A walking frame rocks sideways on four small swivelling feet; this part carries the hinge pin of one of them under the frame. From the middle of the pin's axis, which runs fore and aft: the pin is 8 mm thick, the foot's two ears stand 76 mm apart inside, and its floor lies 17 mm below. A steel pipe of 17.2 mm crosses above the middle, 20° off square to the pin in plan, with its underside at most 10 mm over the axis, and two stop plates 4 mm thick join the part from below, 31 mm either side of the middle. At the end of a step one foot may carry user and frame alone, 1,400 N, while it tilts up to 13° each way. Use is dry and indoors, and 800 are needed a year.

The part has to join a pipe, take two stop plates and guide a pin, so a plain length of weldable tube does it all. I saw it from seamless S235 tube, 14 mm outside with a 2.8 mm wall. The 8.4 mm bore lets the 8 mm pin turn freely without reaming.

The length is 75 mm, which leaves 1 mm between the ears. A long sleeve holds the foot square, but its ends overhang the pipe. With 700 N at each end, 37.5 mm from the middle, the bending is 26 N m. The tube has 234 mm³, so it sees about 112 MPa, half of its yield.

The outside radius of 7 mm puts the pipe close over the pin and leaves 10 mm above the foot's floor for the stop plates. The slow tilt needs no bush.

CAD program (build123d, mm):

```python
"""Foot sleeve, built about the middle of the pin's axis, which runs along z here and fore and aft in the frame."""

from build123d import *

SHOE_T = 4
INNER_FOOT_L = 84
FOOT_SLEEVE_D = 14
FOOT_SLEEVE_WALL = 2.8
FOOT_SLEEVE_L = INNER_FOOT_L - 2 * SHOE_T - 1


def ring(outer, inner):
    with BuildSketch() as section:
        Circle(outer / 2)
        Circle(inner / 2, mode=Mode.SUBTRACT)
    return section.sketch


with BuildPart() as sleeve:
    extrude(ring(FOOT_SLEEVE_D, FOOT_SLEEVE_D - 2 * FOOT_SLEEVE_WALL), amount=FOOT_SLEEVE_L / 2, both=True)

result = sleeve.part
```
